In a robot's elbow, a reducer with a pinion turns a gear wheel on the forearm's tube. This part carries the reducer and closes the gears' grease room toward the dry motor room.

Datum: the tube's axis; u left, v up, w forward from the reducer's seat.
- Reducer at u = −75: flange 93 mm at w = 0, body 72 mm passing forward with an O-ring at w = 5. Eight M4 screws on an 82 mm circle reach 6 mm in.
- The tube is 45 mm thick here, with a 45 × 62 × 8 lip seal. Its M50 thread starts at w = 13.
- The housing's oval grease room is 100 mm wide round the tube and 78 mm round the pinion.
- A jack screw presses from the −u end. The pinion must shift 0.1 mm each way, then lock.
- A connector block needs M3 threads at u = 42, v = ±40.
- Room: u −126 to 67, v ±68.
- Tooth force: 2 kN peak.
- 300 a year.

The part holds a 75 mm gear centre distance, seals grease, and lets the pinion shift by 0.1 mm. It is milled from 12 mm aluminium 6061, thick enough for the 8 mm lip seal with a 3.5 mm lip behind it, and still short of the tube's thread.

The 72 mm reducer bore and the 62 mm seal bore leave 8 mm between them. The M4 and M3 threads are blind, so grease can't creep along them. On the front, an oval groove 1.5 mm deep takes a 2 mm O-ring round the grease room.

The plate swings about a 6 mm dowel at u = −36, v = −55.5. A shift of 0.1 mm across the mesh moves the furthest screw by 0.23 mm, within the 0.25 mm that its 5.5 mm hole allows. Nine M5 screws, all outside the O-ring, then lock it: 9 × 8 kN × 0.15 = 10.8 kN of friction against 2 kN.

The model, in OpenSCAD:

```openscad
// J4 drive plate.

$fn = 192;
eps = 0.01;

LEAD_IN = 0.6;
M3 = [3, 0.5, 2.5];  // thread, pitch, tap drill
M4 = [4, 0.7, 3.3];
M5_CLEARANCE = 5.5;
DOWEL_D = 6;
O_RING_GROOVE = [1.5, 2.8];  // depth, width

WAVE_BODY = 72;
WAVE_RING = [for (k = [0:7]) 82 / 2 * [cos(22.5 + 45 * k), sin(22.5 + 45 * k)]];  // places of the reducer's screws
WAVE_SCREW = 22;
WAVE_GRIP = 16;
SEAL_J4_REAR = [45, 62, 8];
J4_MODULE = 2;
J4_WHEEL_TEETH = 45;
J4_PINION_TEETH = 30;
J4_CENTRES = J4_MODULE * (J4_WHEEL_TEETH + J4_PINION_TEETH) / 2;
DRIVE_PLATE_T = 12;
DRIVE_PLATE = [[0, 0, 66], [-66, 38, 20], [-106.5, 32.5, 12], [-J4_CENTRES, 0, 50], [-106.5, -32.5, 12], [-66, -38, 20]];  // the circles that its outline runs round
GEAR_ROOM_SEAL = [106, 91];
J4_NUT_D = 50;
JUNCTION_X = 42;
JUNCTION_LENGTH = 72;  // harness connector
JUNCTION_SCREW = 10;
JUNCTION_GRIP = 4;

DRIVE_PLATE_SCREWS = [[59, 0], for (p = [[32, 50], [-14, 58], [-57, 53.5], [-111, 37]], side = [1, -1]) [p[0], side * p[1]]];
DRIVE_PLATE_DOWEL = [-36, -55.5];
JUNCTION_SCREWS = [for (side = [1, -1]) [JUNCTION_X, side * (JUNCTION_LENGTH / 2 + 4)]];

// A round seat from the underside up to its floor, with a lead-in at the mouth.
module bore(d, rise, lead = LEAD_IN)
    rotate_extrude()
        polygon([[0, -eps], [d / 2 + lead, -eps], [d / 2 + lead, 0], [d / 2, lead], [d / 2, rise], [0, rise]]);

// Plain holes through the plate.
module holes(spots, d)
    for (spot = spots)
        translate([spot[0], spot[1], -eps])
            cylinder(d = d, h = DRIVE_PLATE_T + 2 * eps, $fn = 96);

// Tapped holes up from the underside, drilled deeper than the thread and ending in the drill's point.
module taps(spots, thread, reach) {
    r = thread[0] / 2;
    drill = thread[2] / 2;
    depth = reach + 2 * thread[1];
    drilled = depth + 2 * thread[1];
    for (spot = spots)
        translate(spot)
            rotate_extrude($fn = 96)
                polygon([[0, -eps], [r, -eps], [r, depth], [drill, depth], [drill, drilled], [0, drilled + drill / tan(70)]]);
}

module drive_plate_outline()
    hull()
        for (c = DRIVE_PLATE)
            translate([c[0], c[1]])
                circle(r = c[2]);

module seal_line(out = 0)
    hull() {
        circle(d = GEAR_ROOM_SEAL[0] + 2 * out);
        translate([-J4_CENTRES, 0])
            circle(d = GEAR_ROOM_SEAL[1] + 2 * out);
    }

module drive_plate_groove()
    translate([0, 0, DRIVE_PLATE_T - O_RING_GROOVE[0]])
        linear_extrude(O_RING_GROOVE[0] + eps)
            difference() {
                seal_line(O_RING_GROOVE[1] / 2);
                seal_line(-O_RING_GROOVE[1] / 2);
            }

difference() {
    linear_extrude(DRIVE_PLATE_T)
        drive_plate_outline();

    translate([-J4_CENTRES, 0, 0])
        bore(WAVE_BODY, DRIVE_PLATE_T + eps);
    bore(SEAL_J4_REAR[1], SEAL_J4_REAR[2] + 0.5);
    holes([[0, 0]], J4_NUT_D + 2, $fn = 192);
    drive_plate_groove();

    holes(DRIVE_PLATE_SCREWS, M5_CLEARANCE);
    holes([DRIVE_PLATE_DOWEL], DOWEL_D);
    taps(WAVE_RING - [for (p = WAVE_RING) [J4_CENTRES, 0]], M4, WAVE_SCREW - WAVE_GRIP);
    taps(JUNCTION_SCREWS, M3, JUNCTION_SCREW - JUNCTION_GRIP);
}
```
